Close the top and the back of the cap over a stacker's mast. Coordinates: x forward from the columns' rear faces, y from the middle, z from the floor.

Two mounting plates on the columns have their tops at z = 1,995, each with two 7.5 mm holes at x = 28 and 78, y = ±212. A 2 mm side wall surrounds the cap. Its outside is at y = ±417 up to x = 104, then draws in to ±205 at x = 215; it spans z = 1,806 to 1,997.

At full lift, two carriage plates, 20 thick at y = ±236, cross the cap's back, below z = 1,972. The carriage itself passes behind x = -7. Between its two plates, a junction box on its front also crosses the cap's back and rises to z = 1,818. A camera with a 28 mm lens looks up at (160, 0). A sensor head stands on top, held from below by M5 screws at (122, ±120). 1,000 a year.

Top and back are one sheet of 2 mm DC01 with a single bend, so there is no seam along the rear edge. The top rests on the mounting plates, and the back hangs down at x = -4, which leaves 3 mm to the passing carriage.

The outline is cut to fit inside the side wall with 0.1 mm to spare, ready for welding.

The back has to let the lift through. It is open up to 1,863 between the carriage plates, 45 mm above the junction box. For the plates themselves, two slots 30 wide go up to 1,978: at least 6 mm above them, and 4 and 6 mm beside them.

Screw heads on top would show and hold dust. Four studs are pressed into 6 mm holes instead, flush above, and take nuts from below. The lens gets a 36 mm hole, and two 5.5 mm holes serve the sensor head. The sheet is laser-cut, then bent.

The part in FreeCAD (millimetres):

```python
"""Cap lid."""

import FreeCAD as App
import Part
from FreeCAD import Vector

CLEAR = {3: 3.4, 4: 4.5, 5: 5.5, 6: 6.6, 8: 9, 10: 11, 12: 13.5}
SKIN_T = 2
BREAK = 0.3  # chamfer of the cut edges that a hand meets
SIDES = (-1, 1)
COL_D = 106
COL_Y0 = 250
COL_TOP = 1987
MAST_X = COL_D / 2
TIE_Z = 1865
LID_STUDS = [(s * 25, 212) for s in SIDES]
LIFT = 1600
BUFFER_H = 15
CHEEK_Y = 236
CHEEK_Z1 = COL_TOP - BUFFER_H - LIFT
CAP_X0 = -4
CAP_X1 = 104
CAP_X2 = 215
CAP_Y = 417
CAP_Y2 = 205
CAP_Z0 = 1806
CAP_Z1 = 1997
HEAD_SCREWS = [(122, s * 120) for s in SIDES]
CAMERA = (160, 1940)


def about(at, points):
    return [(at[0] + x, at[1] + y) for x, y in points]


def outline(points):
    """The face inside points."""
    return Part.Face(Part.makePolygon(points + points[:1]))


def inset(points, d):
    """The open run of points, moved d to its left."""
    spots = [Vector(x, y, 0) for x, y in points]
    ways = [(b - a).normalize() for a, b in zip(spots, spots[1:])]
    normals = [Vector(-w.y, w.x, 0) for w in ways]
    return [p + (a + b) * (d / (1 + a.dot(b)))
            for p, a, b in zip(spots, normals[:1] + normals, normals + normals[-1:])]


def both_sides(half):
    """The points on the +y side, with their images on the -y side before them."""
    return [(x, -y) for x, y in half[::-1]] + list(half)


def across(half):
    """The points on the +x side, with their images on the -x side before them."""
    return [(-x, y) for x, y in half[::-1]] + list(half)


def edge_at(shape, spot):
    """The edges with their middle at spot."""
    return [e for e in shape.Edges if e.CenterOfMass.distanceToPoint(spot) < 0.01]


CAP = both_sides([(CAP_X2, CAP_Y2), (CAP_X1, CAP_Y), (CAP_X0, CAP_Y)])

# folded sheet: the top and the back wall
section = [(CAP_X2, CAP_Z1), (CAP_X0, CAP_Z1), (CAP_X0, CAP_Z0),
           (CAP_X0 + SKIN_T, CAP_Z0), (CAP_X0 + SKIN_T, CAP_Z1 - SKIN_T), (CAP_X2, CAP_Z1 - SKIN_T)]
lid = outline([Vector(x, -CAP_Y, z) for x, z in section]).extrude(Vector(0, 2 * CAP_Y, 0))
lid = lid.makeFillet(2 * SKIN_T, edge_at(lid, Vector(CAP_X0, 0, CAP_Z1)))
lid = lid.makeFillet(SKIN_T, edge_at(lid, Vector(CAP_X0 + SKIN_T, 0, CAP_Z1 - SKIN_T)))

# trimmed to fit inside the cap
gap = SKIN_T + 0.1
inside = outline(inset(CAP, gap)).extrude(Vector(0, 0, CAP_Z1 - CAP_Z0))
inside.translate(Vector(0, 0, CAP_Z0))
corners = [e for e in inside.Edges if e.BoundBox.ZLength > 1 and e.CenterOfMass.x > CAP_X0 + 1]
inside = inside.makeFillet(2 * SKIN_T - gap, corners)
lid = lid.common(inside)

# the carriage's cheeks rise into it
slot, recess = CHEEK_Z1 + LIFT + 6, TIE_Z - SKIN_T
half = [(CHEEK_Y - 16, recess), (CHEEK_Y - 16, slot), (COL_Y0, slot), (COL_Y0, CAP_Z0)]
opening = outline([Vector(CAP_X0, y, z) for y, z in across(half)]).extrude(Vector(SKIN_T, 0, 0))
corners = [e for e in opening.Edges if e.CenterOfMass.z > slot - 0.01 and abs(e.Length - SKIN_T) < 0.01]
opening = opening.makeFillet(3, corners)
lid = lid.cut(opening)

fixings = {6: about((MAST_X, 0), both_sides(LID_STUDS)), CLEAR[5]: HEAD_SCREWS, 36: [(CAMERA[0], 0)]}
for d, points in fixings.items():
    for x, y in points:
        lid = lid.cut(Part.makeCylinder(d / 2, SKIN_T, Vector(x, y, CAP_Z1 - SKIN_T)))
lid = lid.removeSplitter()

# the cut edges on both faces of the sheet, without the round holes;
# only the lines of the fold run over the whole width
cut_edges = [e for e in lid.Edges
             if len(e.Vertexes) > 1
             and abs(e.Length - SKIN_T) > SKIN_T / 100
             and e.BoundBox.YLength < 2 * COL_Y0]
result = lid.makeChamfer(BREAK, cut_edges)
Part.show(result)
```
